A long rod keeps a palletizing robot's wrist level. It needs an eye at each end, hung beside a steel plate on a 20 mm pin.

- Datum: the pin's axis and the rod's middle plane.
- Bearing: sealed ball bearing, 20 x 42 x 12 mm, centred on the middle plane and held both ways.
- The plate's face is 11.6 mm from the middle plane.
- On that side a fixed collar, 36.4 mm across, comes to 1 mm from the bearing. The eye must pass round it.
- The rod is a steel tube, 25.4 mm wide and 19.05 mm thick, starting 50 mm from the pin's axis.
- Load: 1 kN, push and pull.
- The pins' distance sets the wrist's angle, so it mustn't depend on weld shrinkage.
- Two per robot, 300 a year; dusty air.

One kilonewton is little: across the bearing's bore the eye keeps about 240 mm², so 4 MPa. Bearing and tube decide the size.

The eye is S235 plate, 19.05 mm thick like the tube, and stands 2.1 mm off the neighbouring plate. Its round end is 27 mm in radius, which leaves 6 mm round the bearing and 4.75 mm at the circlip's groove. It tapers to a flat 27.4 mm wide at 50 mm, 1 mm beyond the tube on each side, for the weld.

A lip with a 37 mm hole holds the bearing on the plate's side. It leaves 0.3 mm round the fixed collar, a narrow gap for dust. A circlip closes the other side, so the seat is bored and grooved from one face.

The profile is laser-cut, with a 33 mm hole that leaves 2 mm a side in the lip. Jig pins alone wouldn't hold the distance: the cooling welds stretch the tube between them, and once freed it can spring back by 235 / 210,000 of its length, 1.1 mm per metre. So both eyes are bored and grooved after the tube is welded in, the second with the first on a pin at the set distance.

CAD program (FreeCAD, mm):

```python
"""Levelling eye. The pin's axis is z, and z = 0 is the face toward the plate; the rod's middle plane lies at z = 9.525."""

from math import acos, atan2, cos, hypot, sin
import FreeCAD as App
import Part
from FreeCAD import Vector

T19 = 19.05
SEAT_GRIP = 0.03  # off the bore that the bearing's outer ring is pressed into
LEAD_IN = 0.5
LEVEL_BEARING = (20, 42, 12)
# DIN 472: s, m, d2 and a
CIRCLIP = {42: (1.75, 1.85, 44.5, 5.9), 47: (1.75, 1.85, 49.5, 6.4), 52: (2, 2.15, 55, 6.7), 55: (2, 2.15, 58, 6.8), 62: (2, 2.15, 65, 7.3), 68: (2.5, 2.65, 71, 7.8)}
ROD = 25.4
LEVEL_EYE_R, LEVEL_EYE_L, LEVEL_LIP_D = 27, 50, 37
LEVEL_LIP = (T19 - LEVEL_BEARING[2]) / 2


def outline(r, length, half):
    """The face inside the tangents from a circle at the origin to the ends of a flat at x = length."""
    out = atan2(half, length) + acos(r / hypot(length, half))
    x, y = r * cos(out), r * sin(out)
    a, b = Vector(x, -y, 0), Vector(length, -half, 0)
    c, d = Vector(length, half, 0), Vector(x, y, 0)
    edges = [
        Part.LineSegment(a, b).toShape(),
        Part.LineSegment(b, c).toShape(),
        Part.LineSegment(c, d).toShape(),
        Part.Arc(d, Vector(-r, 0, 0), a).toShape(),
    ]
    return Part.Face(Part.Wire(edges))


def tight(d):
    return round(d - SEAT_GRIP, 2)


def with_grooves(bore, start, end, grooves):
    """A bearing seat's steps, with a circlip's groove from each of the places given."""
    _, width, groove, _ = CIRCLIP[bore]
    marks = [start, *(z for at in grooves for z in (at, at + width)), end]
    return [(groove if k % 2 else tight(bore), a, b) for k, (a, b) in enumerate(zip(marks, marks[1:]))]


def lead_in(z, d):
    """The chamfer at a bore's mouth."""
    return Part.makeCone(d / 2, d / 2 + LEAD_IN, LEAD_IN, Vector(0, 0, z - LEAD_IN))


def rod_eye(r, length, t, bore):
    """A drop-shaped eye; the rod's tube is welded to its flat at +x."""
    p = outline(r, length, ROD / 2 + 1).extrude(Vector(0, 0, t))
    for d, start, end in bore:
        p = p.cut(Part.makeCylinder(d / 2, end - start, Vector(0, 0, start)))
    return p.cut(lead_in(t, bore[-1][0]))


seat = with_grooves(LEVEL_BEARING[1], LEVEL_LIP, T19, [LEVEL_LIP + LEVEL_BEARING[2]])

result = rod_eye(LEVEL_EYE_R, LEVEL_EYE_L, T19, [(LEVEL_LIP_D, 0, LEVEL_LIP), *seat])
Part.show(result)
```
